The round base of a disinfection robot is full of electronics, and its top lies open under a laser scanner's gap. This part closes it against mist and wet cloths. Positions: x right, y ahead of the robot's axis, in mm.

1. It rests on six M4 standoffs at a radius of 222, at bearings of 0, 60, 120, 180, 232 and 308 degrees.
2. The shell's rim lies around it, from radius 242 to 260, its top 0.3 below the standoffs' tops. Water should run off onto it.
3. Passing through: a 76 mm scanner at (0, 185); 16 mm posts at (±150, ±118); a 13 mm hose at (−168, −88); an 8 mm cable loom at (182, −102).
4. The scanner looks out just above, so the cover must be low.
5. It comes off for service, once the deck on top of the posts is removed.
6. 300 a year.

The job is to shed water with nothing standing up in the scanner's view, so the cover is a flat disc of 2 mm ABS, cut from sheet without any tool. ABS stands the daily wiping.

Its radius is 247 mm. It laps 5 mm over the rim. Held only at a radius of 222 mm, a level sheet would sag about 1.7 mm in its middle under its own weight, and water would stand there instead of running off. So a foot, a 30 mm disc of 8 mm ABS, is cemented under its middle. The deck that carries the standoffs lies 5 mm below their tops, so the foot holds the middle 3 mm higher than the screws hold the rest; that bends the sheet to a slight fall on all sides, 3 mm in 222, and is still low enough for the scanner. The edge lies 25 mm outside the screws and comes down by 25 × 3 / 222 = 0.3 mm, which is all the gap over the rim. So it just touches the rim, and water that reaches the edge runs onto the rim and not into the base.

The openings for posts, hose and loom are sized for bought seals. The posts have 20 mm holes for rod grommets, the hose an 18 mm hole for its grommet, and the loom a 20.5 mm hole for an M20 gland. The scanner has 1 mm of air all round in a 78 mm hole, since a seal there would touch it; a separate collar, 5 mm high, must be cemented round that hole, or water on the cover runs straight in. The collar holds back running water only; some mist still gets in through the gap.

Six 4.5 mm holes take the screws. The sheet is thin between them, and a hand that leans on it will bend it.

The model, in FreeCAD, shows the sheet with its foot, before the screws bend it; the collar is a piece of its own:

```python
"""Base cover. Fog and wiping wet it, so each opening has a seal, a gland or a collar."""

import math
import FreeCAD as App
import Part
from FreeCAD import Vector


def sin(degrees):
    return math.sin(math.radians(degrees))


def cos(degrees):
    return math.cos(math.radians(degrees))


def polar(r, degrees):
    return (r * cos(degrees), r * sin(degrees))


def four(x, y, about=(0, 0)):
    return [(about[0] + sx * x, about[1] + sy * y) for sy in (1, -1) for sx in (1, -1)]


CLEAR = {3: 3.4, 4: 4.5, 5: 5.5, 6: 6.6}  # ISO 273 medium
BASE_COVER_T, BASE_COVER_R = 2, 247
COVER_FOOT_D, COVER_FOOT_H = 30, 8  # 3 mm more than the room over the deck, so that the sheet falls to all sides
PANEL_HOLE_PLAY = 0.5
POST_D = 16
UPPER_POSTS = four(150, 118)
COVER_STANDOFFS = [polar(222, angle) for angle in (0, 60, 120, 180, 232, 308)]
LIDAR_Y = 185
LIDAR_D = 76
LOOM_AT = (182, -102)
DRIP_AT = (-168, -88)
HOSE_HOLE = 18
GROMMET_WALL = 2
LOOM_THREAD = 20
POST_SEAL_HOLE = POST_D + 2 * GROMMET_WALL
LIDAR_HOLE = LIDAR_D + 2


def holes(d, at):
    return [Part.makeCylinder(d / 2, BASE_COVER_T + 2, Vector(x, y, -1)) for x, y in at]


cover = Part.makeCylinder(BASE_COVER_R, BASE_COVER_T)
cover = cover.cut(
    holes(LIDAR_HOLE, [(0, LIDAR_Y)])
    + holes(POST_SEAL_HOLE, UPPER_POSTS)
    + holes(CLEAR[4], COVER_STANDOFFS)
    + holes(LOOM_THREAD + PANEL_HOLE_PLAY, [LOOM_AT])
    + holes(HOSE_HOLE, [DRIP_AT])
)
# the foot, cemented under the middle
foot = Part.makeCylinder(COVER_FOOT_D / 2, COVER_FOOT_H, Vector(0, 0, -COVER_FOOT_H))
cover = cover.fuse(foot).removeSplitter()

result = cover
Part.show(result)
```
